Under each foot of a 42.5 kg humanoid goes a piece that grips dry indoor floors and softens steps, with about 1.04 kN on one foot in a running landing; one shape serves both feet, 300 a year. Measured from the floor below the ankle, with x forward, a flat metal foot plate has its underside at 7 mm, runs from x = -51 to 128 and is up to 68 mm wide, and the shoe's upper, 206 mm long from x = -62 and 84 mm wide, ends 19 mm up at the heel, 17 mm at x = 5 and 8 mm beyond x = 48. Four screws with 5.5 mm heads, at (-40, ±16) and (62, ±24), hold the upper from below and must stay within reach.

Grip and cushioning both point to rubber, pressed in a simple two-part mould whose lower plate forms the tread. There are no undercuts: everything opens up or down.

Under the plate the rubber is 7 mm thick. The plate drops into a pocket with 0.2 mm of play all round, so toward the heel the rubber rim takes sideways push and the adhesive isn't left to do it alone. The rim follows the upper's edge, high at the heel and low at the toe. Beyond x = 48 it laps the plate by only 1 mm, so a push toward the toe is left to the adhesive: even 1.04 kN puts just 0.1 MPa on its 100 cm², little for a rubber-to-metal bond.

Eight grooves, 3 mm wide and 1.5 mm deep, cross the tread every 21 mm and run out at both edges, so dirt can leave. Four wells, tapering from 6.8 to 6.4 mm, lead to the screws; the upper comes off without peeling the sole. A worn sole does have to be peeled off and a new one bonded on.

The model, in CadQuery:

```python
"""Sole. z = 0 is the ankle's roll axis, 33 above the floor; x points forward."""

import math
import cadquery as cq

SOLE_DEPTH = 33

# x, half width, top, fullness above the widest height
SHOE_ROWS = [
    (-62, 7, -20, 2), (-58.5, 18, -6, 2.2), (-51, 27, 12, 2.4), (-39, 34, 30, 2.6), (-18, 38, 38, 3), (20, 41, 38, 3.4),
    (48, 42, 22, 3.6), (73, 42, 3, 2.9), (100, 40, -9, 2.6), (124, 32, -15, 2.6), (138, 20, -19, 2.4), (144, 7, -25, 2),
]
SHOE_BOTTOM, SHOE_MID = -70, -36

FOOT_PLATE = -26
FOOT_OUTLINE = [(-51, -23), (80, -35), (128, -20), (128, 20), (80, 35), (-51, 23)]
SHOE_SCREWS = [(-40, 16), (-40, -16), (62, 24), (62, -24)]
SOLE_LINE = [(-80, -14), (5, -16), (48, -25), (150, -25)]
TREAD, TREAD_PITCH = (3, 1.5), 21


def section(x, half, top, n):
    """The outline across X at x: half wide to each side at height SHOE_MID, SHOE_BOTTOM to top high.
    n: 2 an ellipse, 3 full, 6 nearly square, above SHOE_MID."""
    edges = []
    for high, power in ((top - SHOE_MID, n), (SHOE_BOTTOM - SHOE_MID, 2)):
        fine = []
        for k in range(201):
            t = k * math.pi / 200
            across = math.copysign(abs(math.cos(t)) ** (2 / power), math.cos(t)) * (k != 100)
            rise = math.sin(t) ** (2 / power) if 0 < k < 200 else 0
            fine.append((half * across, SHOE_MID + high * rise))
        run = [0]
        for a, b in zip(fine, fine[1:]):
            run.append(run[-1] + math.dist(a, b))
        points = [fine[0]]
        for k in range(1, 14):
            s = run[-1] * k / 14
            i = max(j for j in range(200) if run[j] <= s)
            f = (s - run[i]) / (run[i + 1] - run[i])
            points.append([a + (b - a) * f for a, b in zip(fine[i], fine[i + 1])])
        points.append(fine[-1])
        speed = math.copysign(run[-1] / 14, high)
        edges.append(
            cq.Edge.makeSpline(
                [cq.Vector(x, *p) for p in points],
                tangents=[cq.Vector(0, 0, speed), cq.Vector(0, 0, -speed)],
                parameters=list(range(15)),
                scale=False,
            )
        )
    return cq.Wire.assembleEdges(edges)


def even(rows):
    """Rows at even steps, on curves that pass through the given ones and never overshoot them."""
    steps = [math.hypot(b[0] - a[0], max(abs(b[1] - a[1]), abs(b[2] - a[2]))) for a, b in zip(rows, rows[1:])]
    rates = [[(v - u) / h for u, v in zip(a, b)] for a, b, h in zip(rows, rows[1:], steps)]
    slopes = [
        rates[0],
        *([2 * p * q / (p + q) if p * q > 0 else 0 for p, q in zip(a, b)] for a, b in zip(rates, rates[1:])),
        rates[-1],
    ]
    out, count = [], min(max(round(sum(steps) / 11), 14), 36)
    for i in range(count):
        s, k = i * sum(steps) / (count - 1), 0
        while k < len(steps) - 1 and s > steps[k]:
            s, k = s - steps[k], k + 1
        t, h = s / steps[k], steps[k]
        out.append([
            (1 + 2 * t) * (1 - t) ** 2 * a + t * (1 - t) ** 2 * h * p + t * t * (3 - 2 * t) * b + t * t * (t - 1) * h * q
            for a, b, p, q in zip(rows[k], rows[k + 1], slopes[k], slopes[k + 1])
        ])
    return out


shoe_body = cq.Workplane(obj=cq.Solid.makeLoft([section(*row) for row in even(SHOE_ROWS)]))

below_sole_line = (
    cq.Workplane("XZ")
    .polyline([*SOLE_LINE, (150, -SOLE_DEPTH), (-80, -SOLE_DEPTH)])
    .close()
    .extrude(60, both=True)
    .edges(cq.selectors.BoxSelector((0, -1, -26), (50, 1, -15)))
    .fillet(80)
)

sole_pocket = (
    cq.Workplane("XY", origin=(0, 0, FOOT_PLATE))
    .polyline([(x + math.copysign(0.2, x), y + math.copysign(0.2, y)) for x, y in FOOT_OUTLINE])
    .close()
    .extrude(30 - FOOT_PLATE)
    .edges("|Z and (<Y or >Y)")
    .fillet(60)
    .edges("|Z and <X")
    .fillet(18)
    .edges("|Z and >X")
    .fillet(16)
)

# the grooves run out at both edges
tread_grooves = (
    cq.Workplane("XY", origin=(0, 0, -SOLE_DEPTH - 1))
    .pushPoints([(x, 0) for x in range(-30, 120, TREAD_PITCH)])
    .rect(TREAD[0], 100)
    .extrude(TREAD[1] + 1)
)

# the wells through which the shoe's screws are reached
well = (
    cq.Workplane("XZ")
    .polyline([(0, -SOLE_DEPTH - 1), (3.4, -SOLE_DEPTH - 1), (3.2, FOOT_PLATE), (0, FOOT_PLATE)])
    .close()
    .revolve(360, (0, 0, 0), (0, 1, 0))
)
wells = cq.Workplane("XY").pushPoints(SHOE_SCREWS).eachpoint(lambda loc: well.val().moved(loc))

result = shoe_body.intersect(below_sole_line).cut(sole_pocket).cut(tread_grooves).cut(wells)
```
